Each of the eight tube joints in a gas hob is closed by a nut that drives an olive onto its seat and grips a 6 mm tube. The port is threaded M10 x 1 for 11.5 mm and ends in a 60 degree cone; the olive is 6 mm long and 8 mm across, with 60 degree cones at both ends, and once seated its outer end lies 8.4 mm inside the port's mouth. Joints are tightened with a spanner on the bench and must be tight at 150 mbar; that makes 400,000 nuts a year.

At 400,000 a year this is a bar-lathe part: free-cutting brass C360, turned from 12 mm hexagon bar, with thread, bore and cone cut in one chucking so that they are concentric.

The nose has a 60 degree internal cone, 8 mm wide at its mouth, that matches the olive and presses it inward onto the tube as well as forward. The bore is 6.1 mm, a sliding fit on the tube.

The threaded shank is 13 mm long. With the olive seated, the nose is 9.8 mm inside the port, so about 3 mm of shank still show and the head can't bottom before the joint is tight. A relief of 8.6 mm diameter and 2 mm length ends the thread cleanly under the 4 mm head.

CAD program (CadQuery, mm):

```python
"""Tube nut. z = 0 at the nose, whose cone drives the olive onto its seat."""

from math import cos, radians, tan
import cadquery as cq


def run(rise, angle):
    """How far a wall that leans by this angle moves sideways."""
    return rise * tan(radians(angle))


HEX_LAND = 0.2
NUT_THREAD = 10
NUT_AF = 12
NUT_SHANK = 13
NUT_HEAD = 4
NUT_CHAMFER, NUT_RELIEF_D, NUT_RELIEF = 0.6, 8.6, 2
SOCKET_D = 6.1
OLIVE_D = 8
OLIVE_ANGLE = 60
OLIVE_APEX = run(OLIVE_D / 2, 90 - OLIVE_ANGLE / 2)


def turned(*points):
    """Half section (radius, height) revolved about z."""
    return cq.Workplane("XZ").polyline(points).close().revolve(360, (0, 0, 0), (0, 1, 0))


def hex_head(across_flats, height):
    """A hexagon on z = 0, with its top corners turned off at 30 degrees."""
    land = across_flats / 2 - HEX_LAND
    return (
        cq.Workplane("XY")
        .polygon(6, across_flats / cos(radians(30)))
        .extrude(height)
        .cut(turned((land, height), (land + 3, height), (land + 3, height - run(3, 30))))
    )


r, relief, end = NUT_THREAD / 2, NUT_RELIEF_D / 2, NUT_SHANK - NUT_RELIEF
shank = turned(
    (0, OLIVE_APEX),
    (OLIVE_D / 2, 0),
    (r - NUT_CHAMFER, 0),
    (r, NUT_CHAMFER),
    (r, end),
    (relief, end),
    (relief, NUT_SHANK),
    (0, NUT_SHANK),
)
result = (
    hex_head(NUT_AF, NUT_HEAD)
    .translate((0, 0, NUT_SHANK))
    .union(shank)
    .faces(">Z")
    .workplane(origin=(0, 0, 0))
    .hole(SOCKET_D)
)
```
